This plate closes the underside of a wafer pod's door and keeps its latch in. Datum: door centre on the port face, which nothing may pass; mm.

- Door tray: 256.5 x 266 inside, corners R11. Bosses tapped M4 end 6 up at (±50, ±42) and (±110, ±114); screw heads are 8 x 3.1.
- Port: 6.35 locating pins at (±91.69, 116.59) and (0, -115.19). Two opposite 3.175 latch pins sweep 16 to 86 degrees on radius 26.72.
- Cam: 64 across, turns 2.7 up.
- Latch plates: carry them 11.3 up, sliding along y; 60 wide, tongues 24 wide at x = ±65.5.
- Grommets: neck 26.8, bead 28.9 starting 2.5 up, at (±103.5, -91) and (60, 20). They are prised out from below; the third must breathe on a port.

It may not hold charge. DI wash, 60 °C drying. 8,000 a year.

The cover has to hold the latch in, let five port pins through and keep three grommets, all without standing below the port face.

It is injection moulded in conductive PC, which drains charge and stands the wash. The plate is 2.5 thick, so the grommets' beads catch on its top and the cam runs 0.2 above it. At 255.9 x 265.4 it has 0.3 a side in the tray.

Arc slots 5 wide give the latch pins 0.9 a side through their whole sweep. Grommet holes of 27.4 pass the necks and catch each bead by 0.75 a side. Two notches at each hole admit a prying tool, and give the breather air when it stands on a port.

Eight ribs under the latch plates rise to 10.9 and leave 0.4 of play. Screw heads sit in cups 3.5 deep, 0.4 clear of the port. The moulding sprue is drilled out, so no stub stands there either.

The part in FreeCAD (millimetres):

```python
"""Door cover."""

import math

import FreeCAD as App
import Part
from FreeCAD import Vector

WALL = 2.5
RIB = 1.8
DRAFT = 1
PLAY = 0.3
HEAD_D = 8
CLEAR_D = 4.5
SPRUE_D = 4.4
DOOR_W = 261.5
DOOR_D = 271
DOOR_R = 13.5
SOCKETS = [(-91.69, 116.59, 0), (91.69, 116.59, 0), (0, 116.59 - 231.78, 90)]  # x, y, angle
SOCKET_W, PIN_SLOT = 7, 1  # the pins' holes are slots, so that shrinkage cannot bind them
DRIVE_R = 26.72
DRIVE_SHUT = 16
CAM_TURN = 70
POCKET_X = 65.5
PLATE_Z = 11.3
RUNNER_X = 20
CUP_Z = 3.5
COVER_SCREWS = [(sx * x, sy * y) for x, y in ((50, 42), (110, 114)) for sx in (-1, 1) for sy in (-1, 1)]
PURGE, BREATHER = [(-103.5, -91), (103.5, -91)], (60, 20)
PORTS = [*PURGE, BREATHER]
WELL_D = 28
GROMMET_HOLE = 27.4
Z = Vector(0, 0, 1)


def prism(edges):
    """Solid as thick as the wall, on a closed outline."""
    return Part.Face(Part.Wire(edges)).extrude(Vector(0, 0, WALL))


def slot(x, y, spacing, width, angle=0):
    """Slot with its end centres spacing apart."""
    a, r = spacing / 2, width / 2
    shape = prism([
        Part.LineSegment(Vector(-a, -r, 0), Vector(a, -r, 0)).toShape(),
        Part.Arc(Vector(a, -r, 0), Vector(a + r, 0, 0), Vector(a, r, 0)).toShape(),
        Part.LineSegment(Vector(a, r, 0), Vector(-a, r, 0)).toShape(),
        Part.Arc(Vector(-a, r, 0), Vector(-a - r, 0, 0), Vector(-a, -r, 0)).toShape(),
    ])
    shape.Placement = App.Placement(Vector(x, y, 0), App.Rotation(Z, angle))
    return shape


def arc_slot(radius, start, end, width):
    """Slot along an arc about the origin."""
    def at(r, angle, along=0):
        c, s = math.cos(math.radians(angle)), math.sin(math.radians(angle))
        return Vector(r * c - along * s, r * s + along * c, 0)

    h, mid = width / 2, (start + end) / 2
    inner, outer = radius - h, radius + h
    return prism([
        Part.Arc(at(outer, start), at(outer, mid), at(outer, end)).toShape(),
        Part.Arc(at(outer, end), at(radius, end, h), at(inner, end)).toShape(),
        Part.Arc(at(inner, end), at(inner, mid), at(inner, start)).toShape(),
        Part.Arc(at(inner, start), at(radius, start, -h), at(outer, start)).toShape(),
    ])


def runner(x, y, length):
    """Drafted rib that stands on the wall."""
    height = PLATE_Z - 0.4 - WALL
    inset = height * math.tan(math.radians(DRAFT))
    wires = []
    for z, d in ((WALL, 0), (WALL + height, inset)):
        a, b = RIB / 2 - d, length / 2 - d
        wires.append(Part.makePolygon([
            Vector(x - a, y - b, z), Vector(x + a, y - b, z),
            Vector(x + a, y + b, z), Vector(x - a, y + b, z), Vector(x - a, y - b, z),
        ]))
    return Part.makeLoft(wires, True, True)


drilled = True

width, depth = DOOR_W - 2 * (WALL + PLAY), DOOR_D - 2 * (WALL + PLAY)
cover = Part.makeBox(width, depth, WALL, Vector(-width / 2, -depth / 2, 0))
corners = [e for e in cover.Edges if abs(e.Length - WALL) < 1e-6]
cover = cover.makeFillet(DOOR_R - WALL - PLAY, corners)

drive = arc_slot(DRIVE_R, DRIVE_SHUT, DRIVE_SHUT + CAM_TURN, 5)
holes = [drive, drive.rotated(Vector(0, 0, 0), Z, 180)]
for x, y, angle in SOCKETS:
    holes.append(slot(x, y, PIN_SLOT, SOCKET_W + 2, angle))
# Each grommet snaps into a hole; its two notches take a prying tool, and give the breather air on a port
for x, y in PORTS:
    holes.append(Part.makeCylinder(GROMMET_HOLE / 2, WALL, Vector(x, y, 0)))
    holes.append(slot(x, y, WELL_D + 10 - 5, 5))
if drilled:
    holes.append(Part.makeCylinder(SPRUE_D / 2 + PLAY, WALL))  # the sprue is drilled out, so that no scar stands on the port
cover = cover.cut(holes)

# Runners under the latch plates
added = []
for sx in (-1, 1):
    for sy in (-1, 1):
        added.append(runner(sx * RUNNER_X, sy * 65, 54))
        added.append(runner(sx * (POCKET_X + 6), sy * 108, 44))

bores = []
for x, y in COVER_SCREWS:
    base = Vector(x, y, 0)
    added.append(Part.makeCone(HEAD_D / 2 + 2.8, HEAD_D / 2 + 2.5, CUP_Z + WALL, base))
    bores.append(Part.makeCone(HEAD_D / 2 + 0.6, HEAD_D / 2 + 0.5, CUP_Z, base))
    bores.append(Part.makeCylinder(CLEAR_D / 2, CUP_Z + WALL, base))

cover = cover.multiFuse(added).removeSplitter()
result = cover.cut(bores).removeSplitter()
Part.show(result)
```
